At the end of a servo's gear train, this part turns the horn with 1.96 N m at stall while the horn pulls sideways with 98 N; its top stands in dust and damp, and 50,000 are made a year. Along its axis, from the lower face of the lower bearing, it runs on that bearing's outer ring (13 x 3.5 mm) and in a bearing of 6 mm bore at z 8.7 to 11.7, leaves the cover at 13.5, and ends in a 25-tooth horn spline, 5.9 mm across and 4.2 high, with an M3 screw. It is driven by a 13-tooth pinion of module 0.4, 11.2 mm away at z 1.25 to 5.7, under a 15.36 mm wheel on the same axle; it also grips a sensor insert of acetal, 4.88 mm round with a flat 1.84 mm from the axis, at z 4.0 to 6.5, and stops at ±90° against fixed hollows of 1.55 mm radius, 6.2 mm off the axis, above z 5.6.

Spline, off-centre stop and flatted recess would each need their own cut, so I mould them at size in stainless 420, which hardens and stands the damp. Bearing seats and teeth are cut afterwards: turned, hobbed, hardened and ground.

At 11.2 mm the wheel has 43 teeth. They carry 1.96 / 0.0086 = 228 N on a 4 mm face. The wheel is hollow underneath and takes the lower bearing in a 13.01 mm socket, which puts the support only 1.55 mm below the middle of the teeth. Above it the shaft is 6.6 mm thick and passes the neighbouring wheel with 0.22 mm to spare, then drops to a 5.99 mm journal that slides into the upper bearing.

The stop pin is 3 mm thick and meets its hollow with 316 N, about 1.4 mm above the wheel. That bends it with some 170 MPa. It stands on the same side as the recess's flat, so the sensor fits one way only.

The part in FreeCAD (millimetres):

```python
"""Output gear. z = 0 is the skirt's lower edge, 0.3 above the lower face of the lower bearing."""

import math
import FreeCAD as App
import Part
from FreeCAD import Vector

HEIGHT = 37.2
Z_DECK = 20.0
DRAFT = 0.6
LEAD_IN = 0.3
STAGE_4 = (0.4, 13, 43)
PRESSURE_ANGLE = 20
SHIFT = 0.4  # pinions out, wheels in
BACKLASH = 0.015  # off the teeth of the pinions and the output gear
TOOTH_CHAMFER = 0.15
END_PLAY = 0.05


def wheel_d(stage):
    return stage[0] * (stage[2] + 2 - 2 * SHIFT)


THRUST_H = 0.2
BUSH_FLANGE_H = 0.3
PILOT_H = 0.2
DECK_T = 1.4
Z_FLOOR = Z_DECK + DECK_T
FACE_OUT = 4.0
PINION_1_L = 2.75
Z_GEAR_1 = Z_FLOOR + BUSH_FLANGE_H + END_PLAY
Z_PINION_1 = Z_GEAR_1 + PILOT_H
Z_COLLAR_3 = Z_PINION_1 + PINION_1_L + END_PLAY
Z_PINION_3 = Z_COLLAR_3 + THRUST_H
LOWER_BEARING, UPPER_BEARING = (6.0, 13.0, 3.5, 0.7), (6.0, 10.0, 3.0, 0.4)  # 618/6, MR106ZZ
Z_LOWER, Z_UPPER = 23.7, 32.4
RING_PLAY = 0.01  # each bearing is pressed into the plastic by one ring, and the output slides on the other
SKIRT_D, SKIRT_H = 14.8, 1.0  # round the lower bearing
Z_OUTPUT = Z_PINION_3 + END_PLAY - SKIRT_H
SPLINE_D, SPLINE_H, SPLINE_TEETH, SPLINE_CHAMFER = 5.9, 4.2, 25, 0.3
SPLINE_ROOT_D, SPLINE_VEE = 5.3, 90
SPLINE_SUNK = 0.4  # the teeth run on into the cover
HORN_SCREW_D = 3.0
HORN_THREAD_L = 6.0
HORN_DRILL_D = 2.5
HORN_DRILL_L = 7.5
SHOULDER_D = 6.6
OUTPUT_L, WHEEL_TOP = HEIGHT + SPLINE_H - Z_OUTPUT, SKIRT_H + FACE_OUT
JOURNAL_D, SOCKET_D = UPPER_BEARING[0] - RING_PLAY, LOWER_BEARING[1] + RING_PLAY
JOURNAL_FROM = Z_UPPER - Z_OUTPUT
SPLINE_FROM = OUTPUT_L - SPLINE_H - SPLINE_SUNK
SOCKET_L = Z_LOWER + LOWER_BEARING[2] - Z_OUTPUT
RELIEF_D, RELIEF_L = 11.8, 0.5  # clears the inner ring and the cage
INSERT_D, INSERT_FLAT, INSERT_L, INSERT_ROOM = 4.8, 1.8, 2.5, 0.2  # the insert is 0.08 thicker, for its press; a flat is measured from the axis
STOP_PIN_R, STOP_PIN_D, STOP_PIN_H, STOP_PIN_FILLET = 6.2, 3.0, 2.5, 0.2
ORIGIN, Z_AXIS = Vector(0, 0, 0), Vector(0, 0, 1)


def polar(r, angle, z=0.0):
    """The point at a radius and an angle in radians."""
    return Vector(r * math.cos(angle), r * math.sin(angle), z)


def turned(profile, seam):
    """A round solid from its (radius, z), with the seam of its faces at an angle in degrees."""
    points = [polar(r, math.radians(seam), z) for r, z in profile]
    return Part.Face(Part.makePolygon(points + points[:1])).revolve(ORIGIN, Z_AXIS, 360)


def toothed(module, teeth, shift, backlash=BACKLASH):
    """Involute teeth, the first on +X. They run a little past the tip circle, which the blank gives."""
    alpha = math.radians(PRESSURE_ANGLE)
    pitch_r = module * teeth / 2
    base_r = pitch_r * math.cos(alpha)
    root_r, over_r = pitch_r + module * (shift - 1.25), pitch_r + module * (shift + 1.05)
    thickness = module * (math.pi / 2 + 2 * shift * math.tan(alpha)) - backlash

    def half_angle(r):
        roll = math.acos(min(base_r / r, 1))
        return thickness / (2 * pitch_r) + math.tan(alpha) - alpha - math.tan(roll) + roll

    def flank(r, side):
        return polar(r, side * half_angle(r))

    def involute(side):
        curve = Part.BSplineCurve()
        curve.interpolate([flank(r, side) for r in radii])
        return curve.toShape()

    start_r = max(base_r, root_r)
    radii = [start_r + (over_r - start_r) * (k / 4) ** 1.5 for k in range(5)]
    step = 2 * math.pi / teeth
    half = half_angle(start_r)
    tooth = [involute(-1), Part.LineSegment(flank(over_r, -1), flank(over_r, 1)).toShape(), involute(1)]
    if root_r < base_r:
        rise = Part.LineSegment(polar(root_r, -half), flank(start_r, -1)).toShape()
        fall = Part.LineSegment(flank(start_r, 1), polar(root_r, half)).toShape()
        tooth = [rise] + tooth + [fall]
    tooth.append(Part.Arc(polar(root_r, half), polar(root_r, step / 2), polar(root_r, step - half)).toShape())
    edges = [edge.rotated(ORIGIN, Z_AXIS, k * 360 / teeth) for k in range(teeth) for edge in tooth]
    return Part.Face(Part.Wire(edges))


def flatted(diameter, flat, z):
    """A round with one flat, on +X."""
    r = diameter / 2
    y = math.sqrt(r ** 2 - flat ** 2)
    start, end = Vector(flat, y, z), Vector(flat, -y, z)
    arc = Part.Arc(start, Vector(-r, 0, z), end).toShape()
    return Part.Face(Part.Wire([arc, Part.LineSegment(end, start).toShape()]))


def spline():
    """The 25 teeth that take the horn, in the output gear's coordinates."""
    r = SPLINE_D / 2
    blank = turned([
        (0, SPLINE_FROM), (r, SPLINE_FROM), (r, OUTPUT_L - SPLINE_CHAMFER),
        (r - SPLINE_CHAMFER, OUTPUT_L), (0, OUTPUT_L)], 90)
    # The grooves' flanks meet outside the blank
    half_step, half_vee = math.pi / SPLINE_TEETH, math.radians(SPLINE_VEE / 2)
    root_r = SPLINE_ROOT_D / 2
    point_r = root_r * math.sin(half_vee) / math.sin(half_vee - half_step)
    points = []
    for k in range(SPLINE_TEETH):
        angle = math.pi / 2 + 2 * k * half_step
        points += [polar(root_r, angle, SPLINE_FROM), polar(point_r, angle + half_step, SPLINE_FROM)]
    star = Part.Face(Part.makePolygon(points + points[:1]))
    return blank.common(star.extrude(Vector(0, 0, OUTPUT_L - SPLINE_FROM)))


def output_body(profile):
    """The output gear's round body, from its (radius, z), with what the mould forms at size: spline, stop pin and drive recess."""
    body = turned(profile, 180)
    # Stop pin
    pin_r = STOP_PIN_D / 2
    pin_top_r = pin_r - STOP_PIN_H * math.tan(math.radians(DRAFT))
    body = body.fuse(Part.makeCone(pin_r, pin_top_r, STOP_PIN_H, Vector(STOP_PIN_R, 0, WHEEL_TOP)))
    pin_edges = [e for e in body.Edges if isinstance(e.Curve, Part.Circle) and e.Curve.Center.x > STOP_PIN_R / 2]
    body = body.makeFillet(STOP_PIN_FILLET, pin_edges)
    # Drive recess
    recess = flatted(INSERT_D, INSERT_FLAT, SOCKET_L + RELIEF_L)
    body = body.cut(recess.extrude(Vector(0, 0, INSERT_L + INSERT_ROOM)))
    return body.fuse(spline())


tip_r, c = wheel_d(STAGE_4) / 2, TOOTH_CHAMFER
seat_r, skirt_r, journal_r, hole_r = SOCKET_D / 2, SKIRT_D / 2, JOURNAL_D / 2, HORN_DRILL_D / 2
ceiling = SOCKET_L + RELIEF_L
gaps = Part.makeCylinder(tip_r + 1, WHEEL_TOP)
gaps = gaps.cut(toothed(STAGE_4[0], STAGE_4[2], -SHIFT).extrude(Vector(0, 0, WHEEL_TOP)))
gear = output_body([
    (0, ceiling), (RELIEF_D / 2, ceiling), (RELIEF_D / 2, SOCKET_L), (seat_r, SOCKET_L), (seat_r, LEAD_IN), (seat_r + LEAD_IN, 0),
    (skirt_r, 0), (skirt_r, SKIRT_H), (tip_r - c, SKIRT_H), (tip_r, SKIRT_H + c), (tip_r, WHEEL_TOP - c), (tip_r - c, WHEEL_TOP),
    (SHOULDER_D / 2, WHEEL_TOP), (SHOULDER_D / 2, JOURNAL_FROM), (journal_r, JOURNAL_FROM), (journal_r, SPLINE_FROM - LEAD_IN),
    (SPLINE_D / 2, SPLINE_FROM), (0, SPLINE_FROM)])
gear = gear.cut(gaps)
# Horn screw's hole
screw_r = HORN_SCREW_D / 2
drill_end = OUTPUT_L - HORN_DRILL_L
gear = gear.cut(turned([
    (0, OUTPUT_L), (screw_r + c, OUTPUT_L), (screw_r, OUTPUT_L - c), (screw_r, OUTPUT_L - HORN_THREAD_L),
    (hole_r, OUTPUT_L - HORN_THREAD_L), (hole_r, drill_end), (0, drill_end - hole_r / math.tan(math.radians(70)))], 0))

result = gear
Part.show(result)
```
